- Closes the open end of a bearing bore, so that paint mist stays out of the bearing.
- The bore is 32.01 mm in an aluminium block, with a 0.5 mm chamfer at its mouth. Datum: the block's outer face.
- A circlip's groove ends 2.7 mm inside that face; the circlip must stay free.
- It carries no load, but mustn't shake loose or need screws.
- Thinners are used for cleaning.
- 96 a year.

Without screws, the cap has to hold by its fit. I turn it from 6061-T6 bar in one go and part it off: a plug of 32.09 mm with a rim of 36 mm. The 0.08 mm of interference grips the bore. Because cap and block are both aluminium, heat doesn't loosen it.

The plug is 2.5 mm long and ends 0.2 mm short of the circlip's groove. A 0.5 mm lead-in starts it square in the bore. The rim, 1.5 mm thick, stops it at the right depth and covers the bore's chamfer, where paint would otherwise collect. A moulded plastic cap would need a tool for 96 pieces a year.

The part in FreeCAD (millimetres):

```python
"""Bore cap."""

import FreeCAD as App
import Part
from FreeCAD import Vector

BEARING_D = 32
BEARING_SEAT = BEARING_D + 0.01
WIDE_PRESS = 0.08
LEAD_IN = 0.5
CAP_D = 36
CAP_RIM = 1.5
CAP_PLUG = 2.5


def lathe(points):
    """Revolves the outline (radius, z) about the z axis."""
    corners = [Vector(r, 0, z) for r, z in points]
    face = Part.Face(Part.makePolygon(corners + corners[:1]))
    return face.revolve(Vector(0, 0, 0), Vector(0, 0, 1), 360)


PLUG_R = (BEARING_SEAT + WIDE_PRESS) / 2
CAP_R = CAP_D / 2
CAP_PROFILE = [
    (0, -CAP_PLUG),
    (PLUG_R - LEAD_IN, -CAP_PLUG),
    (PLUG_R, -CAP_PLUG + LEAD_IN),
    (PLUG_R, 0),
    (CAP_R - LEAD_IN, 0),
    (CAP_R, LEAD_IN),
    (CAP_R, CAP_RIM - LEAD_IN),
    (CAP_R - LEAD_IN, CAP_RIM),
    (0, CAP_RIM),
]

result = lathe(CAP_PROFILE)
Part.show(result)
```
